The top of a sputter coater's lid carries live and hot parts. They need a cover that an operator can touch at any time, and that comes off for service without lifting the lid's contents.

Datum: middle of the lid's top, x rearward. Inside: a fan and duct up to 58 high and 57 wide, from x -73 back to 38, over a heat sink 76 wide. A bracket plate, 1.5 thick and overhanging the lid's front, has M3 nuts at x -90, y ±38.5, reached from below. Two keepers at y ±41.5 have lips from x 20 to 29, with 2.2 free under them, open to the front. Behind, a hinge pillar with its pivot screws is 87 wide; its sides near the pivot, at x 99, must be covered too.

The fan takes 2 l/s through the cover's top, ahead of x 0. A hand may push with 30 N. 150 a year.

A cover of this shape at 150 a year is laser-cut and folded from sheet; DC01 steel folds tightly and can be earthed through its screws. It is 95 wide and 62.5 high, with a 1 mm inside bend radius.

For removal it slides on from the front. Two tabs at the lid's level go under the keepers, and two flanges under the bracket's overhang take M3 screws from below, so no screw shows on top.

Thirty-six slots of 20 × 3 mm, all ahead of x -5, give about 2,090 mm². Two litres a second then enter at 1 m/s, and 3 mm keeps fingers out.

The roof ends at x 88, but the sides run on to 146 as ears beside the pillar, 91 mm apart inside. A 30 N push at an ear's tip acts 58 mm from its root: 1,740/(59 × 2²/6) = 44 MPa on average in the 2 mm sheet, which leaves room for the corner by the roof to carry more than its share.

The model, in CadQuery:

```python
"""Hood."""

import cadquery as cq

BOTH = (1, -1)
CLEAR = {3: 3.4, 4: 4.5, 5: 5.5, 8: 8.5}

HOOD_W, HOOD_H = 95, 62.5
HOOD_T, HOOD_R = 2, 1  # so thick that the ears bear a hand's 30 N
HOOD_BEND = HOOD_R + HOOD_T
HOOD_NOSE, HOOD_BROW, HOOD_ROOF_END, HOOD_END, HOOD_EAR = -114.5, -86.5, 88, 146, 36
HOOD_FLANGE, HOOD_FLANGE_X, HOOD_TAB, HOOD_TAB_X = 13, (-110.5, -81), 8, (18.5, 28)
VENT_L, VENT_W, VENT_X, VENT_PITCH, VENTS = 20, 3, -43, (28, 6), (3, 12)
HOOD_SCREWS = [(-90, j * 38.5) for j in BOTH]


def slab(x, y, z):
    """A block between two values on each axis."""
    size = [abs(b - a) for a, b in (x, y, z)]
    return cq.Workplane("XY").box(*size).translate((sum(x) / 2, sum(y) / 2, sum(z) / 2))


def span(width):
    return -width / 2, width / 2


def outline(points):
    """A polygon of (u, v), or (u, v, radius) where the corner is round."""
    sketch = cq.Sketch().polygon([p[:2] for p in [*points, points[0]]])
    for u, v, radius in (p for p in points if len(p) == 3):
        sketch = sketch.vertices(cq.selectors.NearestToPointSelector((u, v, 0))).fillet(radius).reset()
    return sketch


def along_x(points, x):
    """Extrudes an outline of (y, z) between two values of x."""
    return cq.Workplane("YZ", origin=(x[0], 0, 0)).placeSketch(outline(points)).extrude(x[1] - x[0])


def along_y(points, y):
    """Extrudes an outline of (x, z) between two values of y."""
    return cq.Workplane("XZ", origin=(0, y[0], 0)).placeSketch(outline(points)).extrude(y[0] - y[1])


def folded(path, t):
    """The section of a sheet that lies to the left of a path. Bends have one thickness of inside radius, or a point's third value."""
    points = [cq.Vector(*p[:2]) for p in path]
    normals = [cq.Vector(a.y - b.y, b.x - a.x).normalized() for a, b in zip(points, points[1:])]
    near, far = [], []
    for given, point, a, b in zip(path, points, [normals[0], *normals], [*normals, normals[-1]]):
        across = point + (a + b) * (t / (1 + a.dot(b)))
        inside, bend = given[2] if len(given) == 3 else t, a.cross(b).z
        near.append((point.x, point.y, inside + t * (bend > 0)) if a is not b else (point.x, point.y))
        far.append((across.x, across.y, inside + t * (bend < 0)) if a is not b else (across.x, across.y))
    return near + far[::-1]


t, r, y, edge = HOOD_T, HOOD_R, HOOD_W / 2, 0.5
eaves, brow = HOOD_H - HOOD_BEND, HOOD_BROW + 2  # the ears stay below the roof's bends, which begin here
lean = (HOOD_BROW - HOOD_NOSE) / (HOOD_H + t)
chin, top = (HOOD_NOSE + (HOOD_BEND + t) * lean, HOOD_BEND), (HOOD_BROW - HOOD_BEND * lean, eaves)  # where the front's bends begin
side = [chin, (HOOD_FLANGE_X[1], chin[1]), (HOOD_FLANGE_X[1], edge), (HOOD_ROOF_END, edge, 10), (HOOD_END, HOOD_EAR, 5), (HOOD_END, eaves, 3), top]

hood = (
    along_x(folded([(y, eaves - t), (y, HOOD_H, r), (-y, HOOD_H, r), (-y, eaves - t)], t), (brow, HOOD_ROOF_END))
    .union(along_y(folded([(brow + 5, HOOD_H), (HOOD_BROW, HOOD_H, r), chin], t), span(HOOD_W - 2 * HOOD_BEND)))
    .union(along_y(folded([top, chin], t), span(HOOD_W - 2 * t - 0.4)))
    .union(along_y(folded([top, (HOOD_NOSE, -t, r), (HOOD_NOSE + HOOD_FLANGE, -t)], t), span(HOOD_W - 2 * HOOD_FLANGE - 1)))
)
for j in BOTH:
    hood = hood.union(along_y(side, sorted((j * (y - t), j * y))))
    for x, z, reach in ((HOOD_FLANGE_X, -t, HOOD_FLANGE), (HOOD_TAB_X, 0, HOOD_TAB)):  # a flange under the fan bracket, a tab under the keeper
        hood = hood.cut(slab((x[0] - t, x[1] + t), (j * (y - t), j * y), (-t, z + HOOD_BEND + t / 2)))
        section = folded([(y - reach, z), (y, z, r), (y, z + 2 * HOOD_BEND)], t)
        hood = hood.union(along_x([(j * u, *rest) for u, *rest in section], x))

vents = (
    cq.Workplane("XY", origin=(VENT_X, 0, HOOD_H))
    .rarray(*VENT_PITCH, *VENTS)
    .slot2D(VENT_L, VENT_W)
    .extrude(-t)
)
screws = cq.Workplane("XY", origin=(0, 0, -t)).pushPoints(HOOD_SCREWS).circle(CLEAR[3] / 2).extrude(t)

result = hood.cut(vents).cut(screws)
```
